The lower half of a therapist's hand controller closes its case and docks it on a cradle; 100 are needed a year, for indoor use with drops and daily wiping. Measured from the middle of the joint with the upper half, x along the length and z up, it matches a rim of about 205 x 62 mm and supports a circuit board at z −3, where four 2.9 mm screws pass up into the upper half at (−84, ±18) and (77, ±20). A cord boot with a 9 mm neck, between collars 12 mm across inside the end wall and 14 mm outside it, sits half in each case half at the end x −102. The cradle's face is at z −13, with magnets of 10 x 3 mm at x ±45 and pegs at x ±60 that are 10 mm across for their first 1.5 mm, then taper to 4 mm at a height of 4.5 mm; the controller must carry matching magnets and neither slide nor turn.

At 100 a year a mould isn't worth its cost, so the base is printed in PA12, which also survives drops. It is a tub with 2 mm walls and a 6 mm radius round its lower edge, for the hand.

Four 9 mm posts rise to z −3 and clamp the board against the upper half, so the case screws hold the board too. Their heads are sunk 7 mm from below and clear the cradle.

Magnets are glued into pockets 10.2 mm across and 3 mm deep, as the cradle's would pull them out of so loose a fit. They lie flush with the underside, so they meet the cradle's magnets face to face. They only pull. Sliding and turning are taken by two conical sockets, 0.3 mm larger than the pegs all round, which also centre the controller as it is put down. Bosses behind pockets and sockets keep about 1.5 mm of material over them. A half-round notch in the end wall closes round the boot's neck without squeezing it; the boot's collars, on either side of the wall, take the cord's pull.

The model, in build123d:

```python
"""Controller base."""

import math
from functools import cache
from build123d import *

CONTROLLER_HALF = 13
CONTROLLER_SCREWS, CONTROLLER_MAGNETS = [(-84, -18), (-84, 18), (77, -20), (77, 20)], [(-45, 0), (45, 0)]
CRADLE_PEGS, PEG_H = [(-60, 0), (60, 0)], 4.5
CLEARANCE = {2.5: 2.9, 3: 3.4, 4: 4.5, 5: 5.5, 6: 6.6}
CAP_HEAD = {3: 5.5, 4: 7, 5: 8.5, 6: 10}
ADD = Mode.ADD
CUT = Mode.SUBTRACT
X, Y, Z = Vector(1, 0, 0), Vector(0, 1, 0), Vector(0, 0, 1)
AXES = {"X": X, "Y": Y, "Z": Z}


def outline(*corners):
    """A closed outline through corners (u, v), or (u, v, radius) where it is rounded."""
    points, turns = [Vector(c[0], c[1]) for c in corners], []
    for k, (corner, here) in enumerate(zip(corners, points)):
        back, on = (points[k - 1] - here).normalized(), (points[(k + 1) % len(points)] - here).normalized()
        if len(corner) > 2 and corner[2]:
            half = math.acos(back.dot(on)) / 2
            leg, rise = corner[2] / math.tan(half), corner[2] / math.sin(half) - corner[2]
            turns.append([here + back * leg, here + (back + on).normalized() * rise, here + on * leg])
        else:
            turns.append([here])
    with BuildSketch() as shape:
        with BuildLine():
            for k, turn in enumerate(turns):
                if (turn[0] - turns[k - 1][-1]).length > 1e-6:
                    Line(turns[k - 1][-1], turn[0])
                if len(turn) > 1:
                    ThreePointArc(*turn)
        make_face()
    face = shape.face()
    return Sketch([face if face.normal_at().Z > 0 else -face])


def discs(d, *spots):
    with BuildSketch() as shape:
        with Locations(*(spots or [(0, 0)])):
            Circle(d / 2)
    return shape.sketch


def across(axis, at):
    """The sketch plane across an axis. Its (u, v) are (y, z), (x, z) or (x, y)."""
    return {"X": Plane.YZ.offset(at), "Y": Plane.XZ.offset(-at), "Z": Plane.XY.offset(at)}[axis]


def pad(sketch, axis, start, end, mode=ADD):
    extrude(across(axis, min(start, end)) * sketch, abs(end - start), dir=AXES[axis], mode=mode)


def pocket(sketch, axis, start, end):
    pad(sketch, axis, start, end, CUT)


def turned(*profile, at=Location(), mode=ADD):
    """A profile of (radius, z), revolved about z."""
    revolve(at * (Plane.XZ * outline(*profile)), Axis.Z.located(at), mode=mode)


def facing(axis, at, way, spots):
    """Places on a face, with z along the axis (way 1) or against it (-1)."""
    return [Plane(across(axis, at).from_local_coords(spot), z_dir=AXES[axis] * way).location for spot in spots]


def bolt_holes(d, axis, mouth, end, spots, seat=None, sunk=False):
    """Clearance holes: plain, counterbored down to a seat, or countersunk for ISO 10642."""
    pocket(discs(CLEARANCE[d], *spots), axis, mouth, end)
    if seat is not None:
        pocket(discs(CAP_HEAD[d] + 1, *spots), axis, mouth, seat)
    if sunk:
        for place in facing(axis, mouth, math.copysign(1, mouth - end), spots):
            turned((0, 0), (1.12 * d, 0), (0, -1.12 * d), at=place, mode=CUT)


def cradle_pegs(face, play=0, mode=ADD):
    """Two cones centre the controller, and keep it from sliding or turning on its magnets."""
    for spot in CRADLE_PEGS:
        turned((0, 0), (5 + play, 0), (5 + play, 1.5), (2 + play, PEG_H + play), (0, PEG_H + play), at=face * Pos(spot), mode=mode)


def controller_section(inset):
    return outline((-102 + inset, -32 + inset, 17 - inset), (0, -26 + inset, 500), (103 - inset, -32 + inset, 27 - inset),
                   (103 - inset, 32 - inset, 27 - inset), (0, 28 - inset, 700), (-102 + inset, 32 - inset, 17 - inset))


def controller_half_features(way):
    """A tub with well rounded edges, open at z = 0. The upper one has a blister over the cord's boot."""
    for inset, radius, mode in ((0, 6, ADD), (2, 4, CUT)):
        with BuildPart(mode=Mode.PRIVATE) as tub:
            pad(controller_section(inset), "Z", 0, way * (CONTROLLER_HALF - inset))
            fillet(tub.edges().group_by(Axis.Z)[-1 if way > 0 else 0], radius)
            if way > 0 and not inset:
                turned((0, 0), (8.5, 0, 1), (8.5, 19, 8), (0, 19), at=Pos(-101.8, 0, 6.5) * Rot(0, 90, 0) * Rot(0, 0, 20))
                pocket(controller_section(-1), "Z", -5, 0)
        add(tub.part, mode=mode)


KEYPAD_Z = -3
CORD_Z = 0


@cache
def make_controller_base():
    with BuildPart() as base:
        controller_half_features(-1)
        pad(discs(9, *CONTROLLER_SCREWS), "Z", 1 - CONTROLLER_HALF, KEYPAD_Z)
        bolt_holes(3, "Z", -CONTROLLER_HALF, KEYPAD_Z, CONTROLLER_SCREWS, seat=KEYPAD_Z - 3)
        pad(discs(14, *CONTROLLER_MAGNETS), "Z", 1 - CONTROLLER_HALF, 4.5 - CONTROLLER_HALF)
        pocket(discs(10.2, *CONTROLLER_MAGNETS), "Z", -CONTROLLER_HALF, 3 - CONTROLLER_HALF)
        pad(discs(13, *CRADLE_PEGS), "Z", 1 - CONTROLLER_HALF, PEG_H + 1.7 - CONTROLLER_HALF)
        cradle_pegs(Pos(0, 0, -CONTROLLER_HALF), 0.3, CUT)
        pocket(discs(9, (0, CORD_Z)), "X", -104, -98)
    return base.part


result = make_controller_base()
```
